The upper shaft of a chain lift runs across the tops of two hollow columns, with a flange bearing at each end. This part carries one bearing on a column's outer face.

Datum: the shaft's centre.
- Column: its flat face ends 129 mm below the datum. Its edge on the tray side is 61 mm away, with a 10 mm corner radius; the other edge is 239 mm away.
- Bearing: UCF210, flange 143 mm square, four M14 bolts on a 111 mm square. Its middle stands 22 mm outside its seat.
- The 50 mm shaft is lowered in from above with its sprockets already on.
- Load: 3 kN straight down.
- The bolts are only reachable from outside.
- The welded frame can't go on a machine tool.
- Needed: 24 a year.

A flat S235 plate, 15 mm thick and cut by laser, carries the bearing above the column. It is 170 mm wide and 300 mm tall. The width leaves 13.5 mm on each side of the flange, and the 15 mm gives each M14 bolt a full thread, as no nut can be held behind it.

Below the column's top the plate narrows to a tongue 136 mm wide that overlaps the face by 96 mm for welding. On the tray side the tongue stops 51 mm from the shaft's centre, so it lies on the flat and not on the rounded corner.

A slot 66 mm wide runs from the shaft's centre out through the top edge. The shaft drops in with 8 mm to spare on each side.

The load acts 29.5 mm from the plate's mid-plane. That is 88 N m on the tongue, whose modulus is 136 x 15² / 6 = 5,100 mm³, or 17 MPa.

The part in CadQuery (millimetres):

```python
"""Head plate, drawn lying flat: +y is up, and its +x edge is on the tray side."""

import cadquery as cq

HEIGHT = 4000
WALL = 5  # EN 10219 hollow sections, corner radius twice the wall
PLATE = 15
COLUMN_W, COLUMN_X = 300, 915
INNER_X = COLUMN_X - COLUMN_W / 2
LIFT_CHAIN_PITCH = 19.05  # ISO 606 12B-1, straight plates
SHAFT_X = 826
TAIL_Z = 262
LIFT_RUN = 203
HEAD_Z = TAIL_Z + LIFT_RUN * LIFT_CHAIN_PITCH
HEAD_PLATE_W, HEAD_PLATE_UP, HEAD_PLATE_DOWN, SHAFT_CLEAR = 170, 75, 225, 66
HEAD_PLATE_IN = SHAFT_X - INNER_X - 2 * WALL  # its tongue stays within the column's face
UCF210_BOLTS = [(x, y) for x in (-55.5, 55.5) for y in (-55.5, 55.5)]

outline = [
    (-HEAD_PLATE_W / 2, -HEAD_PLATE_DOWN),
    (HEAD_PLATE_IN, -HEAD_PLATE_DOWN),
    (HEAD_PLATE_IN, HEIGHT - HEAD_Z),
    (HEAD_PLATE_W / 2, HEIGHT - HEAD_Z),
    (HEAD_PLATE_W / 2, HEAD_PLATE_UP),
    (-HEAD_PLATE_W / 2, HEAD_PLATE_UP),
]

plate = cq.Workplane("XY").polyline(outline).close().extrude(PLATE).edges("|Z").fillet(8)
plate = (
    plate.pushPoints([(0, HEAD_PLATE_UP)])
    .slot2D(2 * HEAD_PLATE_UP + SHAFT_CLEAR, SHAFT_CLEAR, 90)
    .cutBlind(PLATE)  # the shaft drops in with its sprockets on
)
plate = plate.pushPoints(UCF210_BOLTS).circle(14 / 2).cutBlind(PLATE)

result = plate
```
